A tall door on a generator's housing is locked at top and bottom by turning tongues. Design the keeper behind which a tongue catches. One design must fit both places.

Measure from the seat and from the wall's outer face. The lower seat is 8 mm steel, the upper one 2 mm sheet. The latch's axis is 134 mm from the lower seat, but only 90 mm from the upper. The tongue is 34 mm wide, reaches 82 mm from the axis, and bears 31 mm inside the outer face. Unlocked, it lies parallel to the seat. The door's skin is 2 mm thick and ends 4 mm from the seat; its hollow behind is free to a depth of 25 mm, but for the latch's round cup, which is 100 mm across and reaches 20 mm in from the outer face. To one side, a second door's lip begins 53 mm from the axis.

A hand turns the latch with 3 N m, and the tongue's 22° ramp draws the door in. Outdoors; 1,600 a year.

The upright's height decides whether one keeper fits both places. Below, the tongue's tip stops 52 mm from the seat, so the upright must be taller than that. Above, the unlocked tongue begins 73 mm from the seat, so it must be shorter. At 64 mm it catches 12 mm of the lower tongue and clears the upper one by 9 mm.

The keeper is a folded angle of 3 mm S235, powder-coated. The worst push comes above, where the ramp meets the upright's free corner, 54 mm along the tongue: 3,000 / 54 / tan 22° = 138 N. With 61 mm of height, and if only half of the 100 mm width carries it, that gives 112 N/mm².

The upright's back lies 31 mm in, where the tongue bears. Its front, 28 mm in, passes 8 mm behind the upper latch's cup, which begins 40 mm from the seat. The foot starts 4 mm in, behind the door's skin. Its two 9 mm holes, 70 mm apart, take M8 bolts in the lower seat and flanged tapping screws in the upper.

The model, in FreeCAD:

```python
"""Latch keeper."""

from math import sqrt

import FreeCAD as App
import Part
from FreeCAD import Vector

SIDES = (-1, 1)
SHEET = 2
JAMB = 29
TAB_SCREW_IN = 16
KEEPER_W = 100
KEEPER_H = 64
KEEPER_SCREW_X = 35
KEEPER_T = 3
CLEAR = 9

KEEPER_SCREWS = [Vector(s * KEEPER_SCREW_X, TAB_SCREW_IN, KEEPER_T) for s in SIDES]

# The section of a folded sheet
x = -KEEPER_W / 2
back = JAMB + SHEET
inside = KEEPER_T
outside = inside + KEEPER_T
bend_y, bend_z = back - outside, outside

a = Vector(x, 4, 0)
b = Vector(x, bend_y, 0)
b_mid = Vector(x, bend_y + outside / sqrt(2), bend_z - outside / sqrt(2))
c = Vector(x, back, bend_z)
d = Vector(x, back, KEEPER_H)
e = Vector(x, back - KEEPER_T, KEEPER_H)
f = Vector(x, back - KEEPER_T, bend_z)
f_mid = Vector(x, bend_y + inside / sqrt(2), bend_z - inside / sqrt(2))
g = Vector(x, bend_y, KEEPER_T)
h = Vector(x, 4, KEEPER_T)

section = Part.Wire([
    Part.LineSegment(a, b).toShape(),
    Part.Arc(b, b_mid, c).toShape(),
    Part.LineSegment(c, d).toShape(),
    Part.LineSegment(d, e).toShape(),
    Part.LineSegment(e, f).toShape(),
    Part.Arc(f, f_mid, g).toShape(),
    Part.LineSegment(g, h).toShape(),
    Part.LineSegment(h, a).toShape(),
])
keeper = Part.Face(section).extrude(Vector(KEEPER_W, 0, 0))

# Holes under the heads of screws
for screw in KEEPER_SCREWS:
    keeper = keeper.cut(Part.makeCylinder(CLEAR / 2, KEEPER_T, screw, Vector(0, 0, -1)))

result = keeper
Part.show(result)
```
